Close the rear of a sheet-steel control box through which an aluminium beam passes. The box is a U of 2 mm sheet, 400 mm wide outside, with 4 mm outer radii at the floor and sides 350 mm high. A lid sits on top.

Origin at the middle of the floor's underside, x to the right seen with the beam right of the middle, z up. The beam fills x = 40 to 120 and z = 0 to 160. The floor is cut away for it from x = -3 to 125, out to the rear edge. Two moving belts run through it and beside it, out to x = 26, between z = 47 and 113. A bought split rubber grommet for the cables fills x = 121 to 194, up to z = 40.

The beam and the box are fitted separately, with the box lowered from above. The rear carries no load of its own but should keep the box square. Yearly need: 300.

Because the box comes down over the beam, every opening must run out at the lower edge. So this is a flat plate with one stepped notch, laser-cut from 2 mm DC01. It needs no bends: welded to the floor and both sides, it holds the U square by itself. Only from x = -3 to 18 does its lower edge stay unwelded, as the floor is cut away there.

The notch leaves 3 mm over the beam and 3 mm on its right, enough for welding tolerance. On the left it goes to x = 18, which gives the moving belt 8 mm but leaves a gap that lets in some dust. To the right it steps down to z = 40 and runs to x = 194, where the grommet's edge snaps over the sheet.

That leaves a leg only 6 mm wide at the right. It is weak while loose, but the weld to the box's side supports it. The lower corners follow the floor's 4 mm radii. The weld is dressed and the whole box is powder-coated.

CAD program (build123d, mm):

```python
"""Box back. Notched round the kick beam, its belts and its cables"""

import math
from build123d import *

X = Vector(1, 0, 0)
Y = Vector(0, 1, 0)
SHEET = 2
BOX_HALF = 200
BOX_HEIGHT = 350
KICK_X = 40
KICK_WIDTH = 80
KICK_HEIGHT = 160


def outline(points):
    """A face through corners (u, v), or (u, v, radius) where the corner is rounded."""
    spots, corners = [Vector(p[0], p[1]) for p in points], []
    for k, (point, here) in enumerate(zip(points, spots)):
        if len(point) == 2:
            corners.append([here])
            continue
        back, on = (spots[k - 1] - here).normalized(), (spots[(k + 1) % len(spots)] - here).normalized()
        half = math.acos(back.dot(on)) / 2
        leg, crown = point[2] / math.tan(half), point[2] / math.sin(half) - point[2]
        corners.append([here + back * leg, here + (back + on).normalized() * crown, here + on * leg])
    edges = [Edge.make_three_point_arc(*c) for c in corners if len(c) == 3]
    edges += [Edge.make_line(a[-1], b[0]) for a, b in zip(corners, corners[1:] + corners[:1]) if (a[-1] - b[0]).length > 1e-6]
    face = Face(Wire(edges))
    return face if face.normal_at().Z > 0 else -face


def prism(face, axis, span, mode=Mode.ADD):
    """Extrudes a face along an axis; it is drawn in (y, z) for X, (x, z) for Y and (x, y) for Z."""
    plane = Plane.YZ if axis == X else Plane.XZ if axis == Y else Plane.XY
    extrude(Pos(axis * min(span)) * (plane * face), abs(span[1] - span[0]), dir=axis, mode=mode)


ENTRY_NOTCH = (194, 40)

beam = (KICK_X - 22, KICK_X + KICK_WIDTH + 3)
with BuildPart() as part:
    prism(outline([(-BOX_HALF, 0, 2 * SHEET), (beam[0], 0), (beam[0], KICK_HEIGHT + 3, 3), (beam[1], KICK_HEIGHT + 3, 3),
                   (beam[1], ENTRY_NOTCH[1], 3), (*ENTRY_NOTCH, 3), (ENTRY_NOTCH[0], 0),
                   (BOX_HALF, 0, 2 * SHEET), (BOX_HALF, BOX_HEIGHT), (-BOX_HALF, BOX_HEIGHT)]), Y, (0, SHEET))

result = part.part
```
